A motor driver has to stand upright on top of a bearing block, and this part holds it there. Each robot has three, which makes 60 a year.

Take the block's flat top as Z = 0 and the driver's mounting plane as X = 0. The block offers two M3 threads, 7 mm deep, at X = 19, Y = ±10. The driver stands on the other side of its plane, at X below 0. It weighs 60 g, its case is 46 mm high and 44 mm wide, and its middle is at Z = 26. Its four feet are 3 mm thick and take M3 screws on a 36 mm square. They are screwed in from the driver's side, because nobody can reach behind it once the robot is closed.

Loads are the driver's weight, the push of plugs and the shaking of a slow wheeled robot. The air is humid. Above the block there is room up to X = 35 and 58 mm along Y.

Two flat faces at a right angle are what a standard angle gives, so I saw 48 mm lengths from 50 × 30 × 5 aluminium angle. No bending or milling is needed. The pieces are anodised against the humid air.

The 50 mm leg stands up behind the driver and covers its screw square, whose rows lie at 8 and 44 mm. The 30 mm leg lies on the block and reaches past the block's threads at 19 mm. Two 3.4 mm holes there take the M3 screws, with 14 mm between their line and the upright leg for heads and key.

The driver's screws must go in from its own side, so the upright leg carries the threads: four M3, tapped through. Its 5 mm give ten pitches, and an M3 × 8 screw through the 3 mm foot just fills them. The loads are far below what this section bears; the thread sets the thickness.

The part in FreeCAD (millimetres):

```python
"""Driver bracket."""

import FreeCAD as App
import Part
from FreeCAD import Vector

CLEAR = {2: 2.4, 3: 3.4, 4: 4.5, 5: 5.5, 6: 6.6}
DRIVER_SCREW = 18
DRIVER_X = 7
DRIVER_UP = 26
BRACKET, BRACKET_T, BRACKET_L, BRACKET_SCREW = (30, 50), 5, 48, (12, 10)  # angle 50 x 30 x 5


def corners(x, y):
    return [(i * x, j * y) for j in (-1, 1) for i in (-1, 1)]


DRIVER_SCREWS = corners(DRIVER_SCREW, DRIVER_SCREW)
BRACKET_HOLES = [Vector(DRIVER_X + BRACKET_SCREW[0], y, 0) for y in (-BRACKET_SCREW[1], BRACKET_SCREW[1])]
BRACKET_TAPS = [Vector(0, y, DRIVER_UP + z) for y, z in DRIVER_SCREWS]


def holes(places, d, depth, direction):
    return [Part.makeCylinder(d / 2, depth, place, direction) for place in places]


corner = Vector(0, -BRACKET_L / 2, 0)
bracket = Part.makeBox(BRACKET[0], BRACKET_L, BRACKET_T, corner)
bracket = bracket.fuse(Part.makeBox(BRACKET_T, BRACKET_L, BRACKET[1], corner)).removeSplitter()
bracket = bracket.cut(holes(BRACKET_HOLES, CLEAR[3], BRACKET_T, Vector(0, 0, 1)))
bracket = bracket.cut(holes(BRACKET_TAPS, 3, BRACKET_T, Vector(1, 0, 0)))

result = bracket
Part.show(result)
```
